A 42 mm conduit hangs in a loop between a robot's column and its lifting carriage. This part holds the column's end of the loop clear of the side wall. Distances are measured out from that wall.

- Conduit centre: 125 mm out, hanging straight down.
- Its bought holder has a flat foot, 88 mm wide and 30 high, with two M6 screws 68 mm apart. They are 14 mm long, and the foot is 6 mm thick.
- The column's earth wire ends here too, under an M6 screw 30 mm out. That spot needs bare metal.
- Load: about 50 N of conduit and leads, in any direction as the column swings.
- The wall is flat mild steel.
- Make 60 a year.

Everything screws to one face, so a flat plate standing out from the wall is enough. It is 10 mm S235, laser-cut to 169 × 50 mm and welded on by its short edge. The length ends flush with the holder's foot: 125 + 44 mm.

The thickness comes from the screws. After the 6 mm foot, 8 mm of each holder screw is left, and 10 mm of plate takes it without a nut behind. The three M6 threads lie on the centreline, at 30, 91 and 159 mm from the wall.

Sideways is the weak direction: 50 N × 125 mm on 50 × 10² / 6 = 833 mm³ gives 7.5 MPa at the weld.

The innermost thread takes the earth wire. It is masked from the paint, and the weld joins the plate to the column's metal.

The model, in OpenSCAD:

```openscad
// Mast conduit bracket.
//
// x = 0 is the middle of the column: its side wall is at x = -175, and the plate stands out from it toward -x.
// y points up the column, and the holder and the earth wire sit on the face at z = 10.

$fn = 96;

eps = 0.01;
SIDES = [-1, 1];

BRACKET_EARTH = [-205, 0];
LOOP_X = -300;
LOOP_HOLDER_EAR = [88, 6];
LOOP_HOLDER_PITCH = 68;
LOOP_BRACKET_H = 50;
LOOP_BRACKET_T = 10;
MAST_W = 350;
LOOP_BRACKET_X = LOOP_X - LOOP_HOLDER_EAR[0] / 2;
LOOP_BRACKET_SCREW = 6;
LOOP_BRACKET_HOLES = [for (s = SIDES) [LOOP_X + s * LOOP_HOLDER_PITCH / 2, 0], BRACKET_EARTH];

// Cuts through the plate at each of the points.
module drill(at, d, depth) {
    for (p = at)
        translate([p[0], p[1], -eps])
            cylinder(d = d, h = depth + 2 * eps);
}

difference() {
    translate([LOOP_BRACKET_X, -LOOP_BRACKET_H / 2, 0])
        cube([-MAST_W / 2 - LOOP_BRACKET_X, LOOP_BRACKET_H, LOOP_BRACKET_T]);
    drill(LOOP_BRACKET_HOLES, LOOP_BRACKET_SCREW, LOOP_BRACKET_T);
}
```
